- This part carries a servo motor at a distance from a belt housing, so that a shaft coupling fits between them.
- Datum: the motor's mounting face, forward positive.
- Motor: 86 mm square frame, pilot Ø80 × 3 mm, four Ø6.6 holes on a Ø100 circle, 4.4 kg, peak torque about 7 N m.
- Belt housing: face at +50, with a Ø80 bore 8 mm deep and four M6 threads on the same Ø100 circle.
- Coupling: Ø49, from +7 to +57, turning at up to 2,850 rpm. One of its set screws sits at +17 and is tightened after the motor is on, from the middle of one side.
- Motor and driven shaft must line up by themselves on assembly.
- Dry, dusty room inside a robot's elbow.
- Quantity: 200 a year.

The motor must sit concentric with the shaft it drives and 50 mm behind the housing, so the part is a thick spacer with a pilot at each end. It is milled from aluminium 6061-T6 and follows the motor's 86 mm square, with 8 mm corner radii.

The rear recess is Ø80 and 4 mm deep, so the 3 mm pilot never touches its floor. In front stands a Ø79.9 spigot, 4 mm high, for the housing's bore. Between the two, a Ø56 bore leaves 3.5 mm round the coupling and at least 15 mm of wall.

Four Ø6.6 holes run right through, so one set of long M6 screws clamps motor, lantern and housing together, and the part needs no threads. A Ø6.6 hole in one side, 17 mm from the motor's face, lets a hexagon key reach the coupling's set screw.

CAD program (FreeCAD, mm):

```python
"""Lantern."""

import FreeCAD as App
import Part
from FreeCAD import Vector
from math import cos, radians, sin

LEAD = 0.8
PILOT_PLAY = 0.1  # taken off every spigot
CLEARANCE = {6: 6.6}
WRIST_SERVO = dict(frame=86, pilot=80, circle=100)
SERVO_PILOT = 3
SPIGOT = 4  # height of the front spigot, which enters the belt housing
CASE = dict(back=128, plate=12)
BELT_HOUSING = dict(thick=29)
LANTERN = dict(length=50, bore=56)
COUPLING = dict(screw=54)


def polar(r, angle):
    return r * cos(radians(angle)), r * sin(radians(angle))


PLATE_BACK = CASE["back"] - CASE["plate"]
HOUSING_BACK = PLATE_BACK - BELT_HOUSING["thick"]


def seat(z, d, depth):
    """A machined round seat with a lead-in, going up from z."""
    r = d / 2
    profile = [(0, z), (r + LEAD, z), (r, z + LEAD), (r, z + depth), (0, z + depth), (0, z)]
    face = Part.Face(Part.makePolygon([Vector(x, 0, h) for x, h in profile]))
    return face.revolve(Vector(0, 0, 0), Vector(0, 0, 1), 360)


side = WRIST_SERVO["frame"]
length = LANTERN["length"]

lantern = Part.makeBox(side, side, length, Vector(-side / 2, -side / 2, 0))
corners = [e for e in lantern.Edges if e.BoundBox.ZLength > length / 2]
lantern = lantern.makeFillet(8, corners)

s = (WRIST_SERVO["pilot"] - PILOT_PLAY) / 2
spigot = Part.makeCylinder(s, SPIGOT - LEAD, Vector(0, 0, length))
spigot_lead = Part.makeCone(s, s - LEAD, LEAD, Vector(0, 0, length + SPIGOT - LEAD))
lantern = lantern.multiFuse([spigot, spigot_lead]).removeSplitter()

LANTERN_SEATS = [
    seat(0, WRIST_SERVO["pilot"], SERVO_PILOT + 1),
    seat(SERVO_PILOT + 1, LANTERN["bore"], length + SPIGOT - SERVO_PILOT - 1),
]
LANTERN_HOLES = [
    Part.makeCylinder(CLEARANCE[6] / 2, length, Vector(*polar(WRIST_SERVO["circle"] / 2, 45 + 90 * k), 0))
    for k in range(4)
]
LANTERN_KEYHOLE = Part.makeCylinder(
    CLEARANCE[6] / 2,
    (side - LANTERN["bore"]) / 2 + 1,
    Vector(0, -side / 2, COUPLING["screw"] - HOUSING_BACK + length),
    Vector(0, 1, 0),
)  # for the coupling's set screw

for tool in [*LANTERN_SEATS, *LANTERN_HOLES, LANTERN_KEYHOLE]:
    lantern = lantern.cut(tool)

result = lantern.removeSplitter()
Part.show(result)
```
